- Holds 24 fusion splices and their bare fibre, 0.25 mm thick. Two are stacked in a drawer, so 8,000 a year.
- Datum: stud axis, seat z = 0, x along the drawer's width.
- Splice protectors: 2.5 mm round, 45 long, pressed in and lifted out by hand.
- No fibre may bend below 30 mm radius.
- Fibres arrive from slack spools at both ends, whose flat sides are at x = ±116.
- M4 stud through the middle. The seat below has holes for 3 mm pegs at x = ±22, 1 mm deep. The next cassette or a lid lands on top and needs the same location.
- Stack of two, with lid and nut, must stay under z = 37.
- It lifts straight off for work on a bench.

The splices sit in the middle and the fibre runs round them. Two combs have six slots each at 3.6 mm pitch, and protectors lie two deep, which makes 24. The slots are 18.5 to 36.5 mm off centre. From the innermost a fibre can turn to a lane 41.5 mm off on the other side, so its radius is (18.5 + 41.5) / 2 = 30 mm; laid against the combs it would be 29. That sets the width at 92 mm; the length is 155.

The slots are 2.6 to 2.7 mm wide, with pips that close to 2.3 near the top. A protector clicks past them and then lies free.

The height is 9 mm: a 1.5 mm floor and 7.5 of room for two protectors. Tabs over the channel hold the fibre down, and all four corners are open for fibres to enter.

It is moulded in ABS. Windows in the floor let steel form the tabs' undersides and the pips. Pegs 0.9 mm high below, and 3.6 mm holes above, locate the stack.

The part in FreeCAD (millimetres):

```python
"""Cassette. Splice cassette: a fibre channel round two combs, 24 splices."""

import math

import FreeCAD as App
import Part
from FreeCAD import Vector

CORNER_R = 2
M4_CLEAR = 4.5
DRAFT, SHUT_OFF, ROOT_R = 1, 2, 0.5
CASS_L = 155
CASS_W = 92
CASS_H = 9
CASS_WALL = 1.5
CASS_END_W, CASS_JOG = 82, (48, 55)
CASS_MOUTH = (17, 38.5)  # fibres enter at all four corners
WALL_HOLE, LONG_HOLES_X, END_HOLE_Y = 2.2, (33, 43), 5
TIE_SLOT, TIE_X, NOTCH, NOTCH_X = (3, 3.5), (61, 67), (5, 2.5), 22
KEEPER_T, KEEPER_X, KEEPER = 1.2, 38, (12, 10)  # tabs over the fibre channel
UNDER_KEEPER, UNDER_SHIFT = 1.5, 0.85  # the floor's windows are larger than the tabs and clear the wall
COMB_SLOTS, COMB_PITCH, COMB_Y, COMB_SPAN, TOOTH_L = 6, 3.6, 27.5, 22, 5
TOOTH = [(0.7, 0), (0.65, 4.8), (0.3, 5.9)]  # half section up to its pip, which springs 0.1, and its lead-in
COMB_SLOT = [(1.35, 0), (1.3, 5.8), (1.15, 6.3)]  # half section, from the underside up to the pips: the protectors lie free
LOOP_X, LOOP_R, LOOP_ARC = 28, 31, 45  # fibre guides
BOSS_D, STUD_BOSS_D, PEG_X, PEG_D, PEG_H, PEG_HOLE = 6.5, 8, 22, 3, 0.9, 3.6
SIDES = (-1, 1)
X, Y, Z = Vector(1, 0, 0), Vector(0, 1, 0), Vector(0, 0, 1)


def inward(points):
    """The inward normal of each side of an anticlockwise outline."""
    return [Vector(p[1] - q[1], q[0] - p[0], 0).normalize()
            for p, q in zip(points, points[1:] + points[:1])]


def mitre(before, after, distance):
    """The way a sharp corner moves when both its sides move in by distance."""
    return (before + after) * (distance / (1 + before.dot(after)))


def inset(points, distance):
    """An outline moved in by distance, with sharp corners."""
    normals = inward(points)
    moves = [mitre(normals[i - 1], normals[i], distance) for i in range(len(points))]
    return [(u + move.x, v + move.y) for (u, v), move in zip(points, moves)]


def drafted(points, z, height, taper):
    """An anticlockwise outline at z, narrowing over height; its inner corners turn into cones."""
    normals = inward(points)
    foot = [Vector(u, v, z) for u, v in points]
    distance = abs(height) * math.tan(math.radians(taper))
    faces, arcs, crest = [], [], []
    for i, corner in enumerate(foot):
        before, after = normals[i - 1], normals[i]
        above = corner + Vector(0, 0, height)
        if before.cross(after).z < 0:
            start, end = above + before * distance, above + after * distance
            middle = above + (before + after).normalize() * distance
            arcs.append(Part.Arc(start, middle, end).toShape())
            angle = math.degrees(before.getAngle(after))
            faces.append(Part.LineSegment(corner, end).toShape().revolve(corner, Z, angle))
        else:
            start = end = above + mitre(before, after, distance)
            arcs.append(None)
        crest.append((start, end))

    edges = []
    for i, arc in enumerate(arcs):
        j = (i + 1) % len(foot)
        start, end = crest[i][1], crest[j][0]
        if arc:
            edges.append(arc)
        edges.append(Part.LineSegment(start, end).toShape())
        faces.append(Part.Face(Part.makePolygon([foot[i], foot[j], end, start, foot[i]])))
    faces.append(Part.Face(Part.makePolygon(foot + foot[:1])))
    faces.append(Part.Face(Part.Wire(edges)))
    return Part.makeSolid(Part.makeShell(faces))


def rectangle(x, y, length, width):
    """The outline of a rectangle centred on x, y."""
    u, v = length / 2, width / 2
    return [(x - u, y - v), (x + u, y - v), (x + u, y + v), (x - u, y + v)]


def centred_box(x, y, z, length, width, height):
    """A box standing on z, centred on x, y."""
    return Part.makeBox(length, width, height, Vector(x - length / 2, y - width / 2, z))


def sunk(outline, top, depth, radius):
    """An outline drawn down from the height top, drafted, with a rounded floor."""
    body = drafted(outline, top, -depth, DRAFT)
    edges = [e for e in body.Edges if e.BoundBox.ZMax < top - depth + 0.01]
    return body.makeFillet(radius, edges)


def both_sides(half):
    """A whole outline from its right half."""
    return half + [(-u, v) for u, v in reversed(half)]


def four_ways(u, v):
    return [(a * u, b * v) for a in SIDES for b in SIDES]


CASS_PEGS = [(side * PEG_X, 0) for side in SIDES]
CASS_OUTLINE = both_sides([(CASS_JOG[0], -CASS_W / 2), (CASS_JOG[1], -CASS_END_W / 2), (CASS_L / 2, -CASS_END_W / 2),
                           (CASS_L / 2, CASS_END_W / 2), (CASS_JOG[1], CASS_END_W / 2), (CASS_JOG[0], CASS_W / 2)])
KEEPERS = ([(x, y, *KEEPER) for x, y in four_ways(KEEPER_X, CASS_W / 2 - 1 - KEEPER[1] / 2)]
           + [(side * (CASS_L / 2 - 1 - KEEPER[1] / 2), 0, *KEEPER[::-1]) for side in SIDES])


def cassette_windows():
    """The room under each keeper and notch: it is open to the underside."""
    windows = [centred_box(x, y, 0, NOTCH[0], NOTCH[0], NOTCH[1])
               for x, y in four_ways(NOTCH_X, CASS_W / 2 - 1)]
    for x, y, length, width in KEEPERS:
        if y:
            centre = (x, y - math.copysign(UNDER_SHIFT, y))
        else:
            centre = (x - math.copysign(UNDER_SHIFT, x), y)
        outline = rectangle(*centre, length + UNDER_KEEPER, width + UNDER_KEEPER)
        windows.append(drafted(outline, 0, CASS_H - KEEPER_T, SHUT_OFF))
    return windows


def cassette_wall_holes(reach=0):
    """Holes and tie slots in the walls, running out to reach beyond the cassette."""
    z, deep = CASS_H / 2, 2 + reach
    long_holes = [Part.makeCylinder(WALL_HOLE / 2, deep, Vector(u, v - deep / 2, z), Y)
                  for x in LONG_HOLES_X for u, v in four_ways(x, CASS_W / 2 - 2 + deep / 2)]
    end_holes = [Part.makeCylinder(WALL_HOLE / 2, deep, Vector(u - deep / 2, v, z), X)
                 for u, v in four_ways(CASS_L / 2 - 2 + deep / 2, END_HOLE_Y)]
    tie_slots = [centred_box(u, v, z - TIE_SLOT[1] / 2, TIE_SLOT[0], deep, TIE_SLOT[1])
                 for x in TIE_X for u, v in four_ways(x, CASS_END_W / 2 - 2 + deep / 2)]
    return long_holes + end_holes + tie_slots


def comb(section, length, taper, count, z=0):
    """Teeth or slots of both combs: two rows of one section in each."""
    points = [Vector(-length, u, v) for u, v in both_sides(section)]
    one = (
        Part.Face(Part.makePolygon(points + points[:1]))
        .extrude(Vector(2 * length, 0, 0))
        .common(drafted(rectangle(0, 0, length, 2 * COMB_PITCH), 0, CASS_H, taper))
    )
    places = [(x, y + (i - (count - 1) / 2) * COMB_PITCH)
              for x, y in four_ways(COMB_SPAN / 2, COMB_Y) for i in range(count)]
    return [one.translated(Vector(x, y, z)) for x, y in places]


def comb_slots():
    """The room under the teeth's pips: it is open to the underside."""
    return comb(COMB_SLOT, TOOTH_L + 1, SHUT_OFF, COMB_SLOTS)


def fibre_guide():
    """The guide on the right: a drafted arc with round ends."""
    foot = CASS_WALL / 2
    crest = foot - inside * math.tan(math.radians(DRAFT))
    axis = Vector(LOOP_X, 0, 0), Z
    middle = LOOP_X + LOOP_R
    points = [Vector(middle - foot, 0, CASS_WALL), Vector(middle + foot, 0, CASS_WALL),
              Vector(middle + crest, 0, CASS_H), Vector(middle - crest, 0, CASS_H)]
    arc = (
        Part.Face(Part.makePolygon(points + points[:1]))
        .revolve(*axis, LOOP_ARC)
        .rotated(*axis, -LOOP_ARC / 2)
    )
    half_cone = Part.makeCone(foot, crest, inside, Vector(middle, 0, CASS_WALL), Z, 180)
    ends = [half_cone.rotated(*axis, LOOP_ARC / 2),
            half_cone.mirror(Vector(0, 0, 0), Y).rotated(*axis, -LOOP_ARC / 2)]
    return arc.fuse(ends).removeSplitter()


def boss(x, y, diameter):
    """A drafted boss from the floor to the top."""
    radius = diameter / 2
    return Part.makeCone(radius, radius - inside * math.tan(math.radians(DRAFT)), inside, Vector(x, y, CASS_WALL))


inside = CASS_H - CASS_WALL
right = inset(CASS_OUTLINE, CASS_WALL - 0.2)[:6]
wall_x, mouth_x = right[2][0], CASS_L / 2 + 2 * CASS_WALL
near, far = CASS_MOUTH
mouths = [(wall_x, -far), (mouth_x, -far), (mouth_x, -near), (wall_x, -near),
          (wall_x, near), (mouth_x, near), (mouth_x, far), (wall_x, far)]
hollow = both_sides(right[:3] + mouths + right[3:])

cassette = drafted(CASS_OUTLINE, 0, CASS_H, DRAFT)
cassette = cassette.cut(sunk(hollow, CASS_H, inside, ROOT_R))

guide = fibre_guide()
cassette = cassette.fuse(
    [guide, guide.mirror(Vector(0, 0, 0), X), boss(0, 0, STUD_BOSS_D)]
    + [boss(x, y, BOSS_D) for x, y in CASS_PEGS]
    + comb(TOOTH, TOOTH_L, DRAFT, COMB_SLOTS + 1, CASS_WALL)
)
cassette = cassette.cut(comb_slots())

keepers = []
for x, y, length, width in KEEPERS:
    keeper = centred_box(x, y, CASS_H - KEEPER_T, length, width, KEEPER_T)
    upright = [e for e in keeper.Edges if e.BoundBox.ZLength > KEEPER_T / 2]
    keepers.append(keeper.makeFillet(CORNER_R, upright))
cassette = cassette.fuse(keepers).removeSplitter()
cassette = cassette.cut(cassette_windows()).cut(cassette_wall_holes())

# each peg enters the boss below, or the drawer
cassette = cassette.fuse([Part.makeCylinder(PEG_D / 2, PEG_H, Vector(x, y, -PEG_H)) for x, y in CASS_PEGS])
holes = [Part.makeCone(PEG_HOLE / 2 - 0.1, PEG_HOLE / 2, inside, Vector(x, y, CASS_WALL)) for x, y in CASS_PEGS]
holes.append(Part.makeCone(M4_CLEAR / 2, M4_CLEAR / 2 + 0.15, CASS_H))
cassette = cassette.cut(holes).removeSplitter()

result = cassette
Part.show(result)
```
